Two shock absorbers of a patrol robot hang side by side from one cross member inside its hull. Design that member.

- The hull's walls are 2 mm thick, with inner faces 366 mm apart. Datum: midway between them.
- Each end is held by an M6 shoulder screw from outside: shoulder 8 mm in diameter and 10 mm long, then 11 mm of thread.
- The shock absorbers' eyes have a 12 mm bore and reach from 126.2 to 163.8 mm on each side. They swing a few degrees.
- Loose sleeves, 12.2 mm in the bore, fill the space from each eye to the wall.
- The eyes must not wander toward the middle.
- Load: 950 N across the member at each eye, both at once, and double that in a jolt.
- Spray, grit and road salt reach it.

Quantity: 300 a year.

Bending decides this one. With 950 N at 145 mm and the wall's middle at 184 mm, the moment is 950 × 0.039 = 37 N m, constant between the two eyes. The eyes allow only 12 mm of diameter, so the stress where the journal begins is 37,000 / 167 = 222 MPa, and about 440 MPa in a jolt. Mild steel would yield. Quenched and tempered 42CrMo4 bar, with a yield point above 700 MPa, does not.

The middle stays at 16 mm. The shoulders where it steps down to the journals, at 126 mm, stop the eyes from moving inward. Both ends are turned, then drilled and tapped M6. An 8 mm counterbore 9 mm deep takes the screw's shoulder, of which 8 mm enters the rod. The spare millimetre lets the screw's head clamp the wall against the rod's end. Thin zinc plating protects it, journals included: 8 µm of zinc adds 0.016 mm to their 11.94 mm, and the eyes' 12 mm bores still clear them. Only the screws' bores are plugged for plating. The journals are greased at assembly, since the swinging eyes rub on the zinc.

The model, in CadQuery:

```python
"""Shock rod."""

import cadquery as cq

ARM_IN = (120, 126)
TIE_D = 12
SHOULDERS = {6: (8, 11, 13, 5.5), 8: (10, 13, 16, 7)}
SHOULDER_L = 10
STEEL = 2
TUB_X = 185

TUB_IN = TUB_X - STEEL
bar = 16
journal = TIE_D
shoulder = ARM_IN[1]
thread = 6

r = journal / 2 - 0.03
end = [(bar / 2, shoulder), (r, shoulder), (r, TUB_IN - 0.5), (r - 0.5, TUB_IN), (0, TUB_IN)]
shaft = (
    cq.Workplane("XZ")
    .polyline([(x, -z) for x, z in reversed(end)] + end)
    .close()
    .revolve(360, (0, 0, 0), (0, 1, 0))
)
for face in (">Z", "<Z"):
    shaft = (
        shaft.faces(face)
        .workplane()
        .cboreHole(
            thread,
            SHOULDERS[thread][0],
            SHOULDER_L - STEEL + 1,
            SHOULDER_L + SHOULDERS[thread][1] + 2,
        )
    )

result = shaft
```
